- The visible front of a glass-door corner fitting: mirror-bright, no screw heads, wiped with wet cloths. It carries no clamping load.
- Datum: x from the arm's free end, y towards the door, z = 0 on the casting's glass side, positive outward.
- Casting to hide: an L, x 1.2 to 216.8, arm y 1.2 to 51.8, leg from x 169.2 to y 108.8, top at z 8.5. Three foam pads on it stand to z 9.5 and need 0.5 mm of squeeze.
- The panes' edges at the doorway are y 53 and x 168; the cover may pass them only in a small rounding where they meet.
- Three sprung pins, 2.8 mm across, reach 2.7 mm out of the casting at z 4.25: (x 0, y 26.5), (x 218, y 26.5), (x 193, y 110).
- The pivot pin, 13 mm thick where it passes, stands at z −6.8 and moves from x 100 to 116. The glass is cut away behind x 25 to 157 at the door side.
- A facing cover meets this one at z −6.8; keep a seam.
- 20,000 a year.

Stainless 304, 0.8 mm thick, keeps its polish under wet cleaning and stays light. The cover is drawn as one tray, then trimmed, pierced and polished.

The tray is 218 × 110 mm and flush with the panes' edges, but for the 5 mm radius at the inner corner. Its inner face lies at z 9.0, which squeezes the pads by 0.5 mm and presses the flange against the three pins. Their holes are 3 mm, pierced after drawing so that they stay round and in place. The face's edge has a 2.4 mm outside radius, 1.6 mm inside, twice the sheet.

From x 25 to 157 the flange runs on to z −6.3 and hides the works, with half the 1 mm seam. A notch 38 mm wide gives the pin's neck 4.5 mm at each end of its travel.

At the inner corner a full flange would be 9.8 mm deep round a 5 mm radius, and its rim would tear in the draw. It is cut back there to 2 mm below the face.

CAD program (CadQuery, mm):

```python
"""Front cover."""

import cadquery as cq

LENGTH, HEIGHT = 218, 110
ARM, LEG = 53, 50
LEG_X = LENGTH - LEG  # the sidelight's edge
CORNER_R, CROOK_R, EDGE_R = 3.5, 5, 2.4
SHEET = 0.8
LIP_X, LIP_L, SEAM = 25, 132, 1  # the deep flanges on the door side
WINDOW_L, WINDOW_W = 38, 24
TRIM_R = 0.5
RELIEF_UP, RELIEF_R, RELIEF_RIM = 12.5, 4, 2  # at the crook the flange is cut back to the rounded edge
STUD_HOLE = 3
SLOT = 9.6  # between the gaskets on the two castings, shut without glass
GASKET = 1
LAYERS = 2
PLATE = 8.5
PAD_GAP = 0.5
FACE_Y = SLOT / 2 + LAYERS * GASKET
COVER = PLATE + PAD_GAP + SHEET
PIVOT_FAR = 65  # from the sidelight's edge
PIVOT_NEAR = 55
MID_X = LEG_X - (PIVOT_FAR + PIVOT_NEAR) / 2
STUDS = [cq.Plane(origin=(0, ARM / 2, PLATE / 2), normal=(-1, 0, 0)),
         cq.Plane(origin=(LENGTH, ARM / 2, PLATE / 2), normal=(1, 0, 0)),
         cq.Plane(origin=(LEG_X + LEG / 2, HEIGHT, PLATE / 2), normal=(0, 1, 0))]


def outline(inset):
    """The L, set in from the outside of the covers."""
    low, right, top, arm, leg = inset, LENGTH - inset, HEIGHT - inset, ARM - inset, LEG_X + inset
    return (
        cq.Workplane("XY")
        .polyline([(low, low), (right, low), (right, top), (leg, top), (leg, arm), (low, arm)])
        .close()
    )


def tray(inset):
    """The solid form of a cover, from its rim up to its rounded face."""
    height = COVER - inset
    crook = (LEG_X + inset, ARM - inset, height / 2)
    return (
        outline(inset)
        .extrude(height)
        .edges("|Z and (<X or >X or >Y)")
        .fillet(CORNER_R - inset)
        .edges(cq.selectors.NearestToPointSelector(crook))
        .fillet(CROOK_R + inset)
        .faces(">Z")
        .edges()
        .fillet(EDGE_R - inset)
    )


door_side = cq.Plane(origin=(0, ARM, -FACE_Y), xDir=(1, 0, 0), normal=(0, -1, 0))
relief = (
    cq.Workplane("XY")
    .box(LEG / 2, ARM / 2, COVER, centered=False)
    .faces(">Z")
    .edges()
    .fillet(RELIEF_R)
    .translate((LIP_X + LIP_L, ARM / 2 + RELIEF_UP, -RELIEF_RIM))
)
lip = (
    cq.Workplane(door_side)
    .center(LIP_X, SEAM / 2)
    .rect(LIP_L, FACE_Y - SEAM / 2, centered=False)
    .extrude(SHEET)
    .edges("|Y and <Z")
    .fillet(TRIM_R)
)
window = (
    cq.Workplane(door_side)
    .center(MID_X, 0)
    .rect(WINDOW_L, WINDOW_W)
    .extrude(SHEET)
    .edges("|Y")
    .fillet(TRIM_R)
)

cover = tray(0).cut(tray(SHEET)).cut(relief).union(lip).cut(window)
for stud in STUDS:
    cover = cover.cut(cq.Workplane(stud).circle(STUD_HOLE / 2).extrude(-SHEET))

result = cover
```
